- Covers one half of a cart's deck, from the centre line to one side; 400 a year. The same piece must serve the left and right halves.
- Datum: deck centre, x lengthwise, y to the side.
- Frame below, all tops level: end tubes with outer faces at x = ±1,000, side tube with its outer face at y = 900, and 38 mm cross tubes centred at x = ±330 and ±650.
- A column foot stands on the centre, with M20 bolts at (±165, 100) and (±100, 165). They pass through a 12.7 mm doubler, 484 × 400 mm, which lies against the sheet's underside and carries the column on the frame's own beams. Hoses pass through a 50 mm hole at the centre.
- A 44.45 mm steering tube stands upright at x = −981, y = 0.
- People step on the deck: take 1 kN in the middle of a bay.
- Outdoor dust; the outer edges are within reach of hands and shins.

A flat sheet welded to the frame is enough, so I laser-cut it from S235, 2,000 × 900 mm. The widest clear bay is 660 − 38 = 622 mm. Taking a 300 mm strip, 1 kN at mid-span gives 155 N m and 137 MPa in 4.76 mm sheet. In 3.42 mm it would be 266 MPa, above yield. Each sheet weighs about 67 kg.

Four 22 mm holes clear the column bolts. Half of the hose hole and half of the steering tube's notch are cut into the centre edge; the notch leaves at least 0.5 mm round the tube. Both openings are symmetrical about the centre line, so turning the sheet over makes the other half.

The three outer edges are broken 0.5 mm on both faces, whichever way up it lies. The two outer corners, at (±1,000, 900), are rounded to a 5 mm radius, and the break runs on round them. Left square, they would be sharp through the sheet's whole thickness, where a hand or shin can strike them, for the break dulls only the edges of the two faces. The centre edge stays square for the seam weld.

The part in CadQuery (millimetres):

```python
"""Deck sheet. Half of the deck: the laser's table is narrower than the whole."""

import cadquery as cq

DECK_T = 4.76
EDGE = (38.1, 38.1, 2.5)
HEAD_TUBE = (44.45, 6.35)
EDGE_BREAK = 0.5  # ground on the open edges of pieces that are too large to tumble
CLEAR = {3: 3.4, 4: 4.5, 6: 6.6, 8: 9, 10: 11, 12: 13.5, 20: 22}
DECK_L = 2000
DECK_W = 1800
DECK_R = 5  # its outer corners are within reach of hands and shins
HOSE_HOLE = 50
FOOT_BOLT = (165, 100)
FOOT_BOLTS = [(sx * a, sy * b) for a, b in (FOOT_BOLT, FOOT_BOLT[::-1]) for sx in (-1, 1) for sy in (-1, 1)]

notch = (
    cq.Workplane("XY")
    .box(EDGE[0] + HEAD_TUBE[0] + 1, HEAD_TUBE[0] + 1, DECK_T, centered=(True, True, False))
    .edges("|Z")
    .fillet(10)
    .translate((-DECK_L / 2, 0, 0))
)
hose_hole = cq.Workplane("XY").circle(HOSE_HOLE / 2).extrude(DECK_T)
bolt_holes = (
    cq.Workplane("XY")
    .pushPoints([p for p in FOOT_BOLTS if p[1] > 0])
    .circle(CLEAR[20] / 2)
    .extrude(DECK_T)
)

sheet = (
    cq.Workplane("XY")
    .box(DECK_L, DECK_W / 2, DECK_T, centered=(True, False, False))
    .edges("|Z and >Y")
    .fillet(DECK_R)
    .faces("|Z")
    .edges("not <Y")
    .chamfer(EDGE_BREAK)  # the fourth edge is the seam between the halves
    .cut(notch)  # round the head tube
    .cut(hose_hole)
    .cut(bolt_holes)
)

result = sheet
```
